This arm guides the top of a robot's wheel upright, while a coil spring passes straight through it. It has a 90 mm reach s from the inner pivot; a runs along that pivot from the wheel axle toward the robot's near end. The inner eyes have room at a -72.5 to -51.5 and 31.5 to 52.5, and the outer eye at a -11 to 11, inside the upright's fork. All turn on 10 mm pins in flanged bushes of 12 mm outside diameter. The spring is 44 mm across. Its axis lies at a -10, crosses the arm about 20 mm out, and leans up to 39 degrees from square to it. A kerb brings 0.6 kN along a, acting 145 mm out. Outdoor use, both sides of the robot, 800 pieces a year.

The spring decides the plan. Leaning 39 degrees through a 14 mm plate, it reaches about 34 mm outward from its axis, to s 54. The window is therefore open toward the body and ends at s 61. It narrows from 83 mm between the inner eyes to 38 mm, centred on the spring at a -10, so the legs run slanted to a head bar 14 mm wide.

Loads are modest: 0.6 × 145 / 104 is 0.8 kN at each inner eye. A 14 mm plate of 6061-T6 with 20 mm round eyes carries that, and leaves 4 mm round each bush.

It is milled from both sides. The inner eyes are reamed 12 mm in line, as bushes out of line would bind on their pins. Top and bottom are alike, so the arm can be turned over for the other side.

The model, in CadQuery:

```python
"""Upper wishbone."""

import math
import cadquery as cq

LEAD_IN = 0.4
ARM_LENGTH = 90
ARM_T = 14
EYE_R = 10
BUSH_D = 12
END_PLAY = 0.1
END_EYE, UPPER_EYE, TIP_EYE = (31.5, 52.5), (-72.5, -51.5), (-11, 11)  # from a to a


def outline(points, height):
    """A prism, centred on XY, through corners (x, y), or (x, y, radius) where a corner is rounded."""
    prism = (
        cq.Workplane("XY", origin=(0, 0, -height / 2))
        .polyline([p[:2] for p in points])
        .close()
        .extrude(height)
    )
    for x, y, radius in (p for p in points if len(p) == 3):
        prism = prism.edges("|Z").edges(cq.selectors.NearestToPointSelector((x, y, 0))).fillet(radius)
    return prism


def played(eye):
    """An eye's two faces, with the end play taken off."""
    return eye[0] + END_PLAY, eye[1] - END_PLAY


def arm_section(width):
    """A wishbone seen along its pivots: a plate with a round eye at each end."""
    side = cq.Workplane("YZ", origin=(-width / 2, 0, 0))
    plate = side.center(ARM_LENGTH / 2, 0).rect(ARM_LENGTH, ARM_T).extrude(width)
    eyes = (
        cq.Workplane("YZ", origin=(-width / 2, 0, 0))
        .pushPoints([(0, 0), (ARM_LENGTH, 0)])
        .circle(EYE_R)
        .extrude(width)
    )
    return (
        plate.union(eyes)
        .edges("|X")
        .filter(lambda e: math.isclose(abs(e.Center().z), ARM_T / 2, abs_tol=1e-4))
        .fillet(5)
    )


(END_0, END_1), (UPPER_0, UPPER_1), (TIP_0, TIP_1) = map(played, (END_EYE, UPPER_EYE, TIP_EYE))
ROOT = -EYE_R - 2
TIP = ARM_LENGTH + EYE_R + 2
NECK = 75
UPPER_PLAN = [(END_0, ROOT), (END_1, ROOT), (END_1, 13, 6), (22, NECK, 4), (TIP_1, NECK, 4.5), (TIP_1, TIP), (TIP_0, TIP), (TIP_0, NECK, 4.5), (-42, NECK, 4), (UPPER_0, 13, 6),
              (UPPER_0, ROOT), (UPPER_1, ROOT), (UPPER_1, 20, 8), (-29, 61, 4.5), (9, 61, 4.5), (END_0, 20, 8)]
UPPER_HOLES = [(END_1, 0), (TIP_1, ARM_LENGTH)]  # x of the face, y of the axis

arm = arm_section(200).intersect(outline(UPPER_PLAN, 4 * EYE_R))

# reamed bores, each with a lead-in
for x, y in UPPER_HOLES:
    arm = (
        arm.copyWorkplane(cq.Workplane("YZ", origin=(x, 0, 0)))
        .pushPoints([(y, 0)])
        .cskHole(BUSH_D, BUSH_D + 2 * LEAD_IN, 90)
    )

result = arm
```
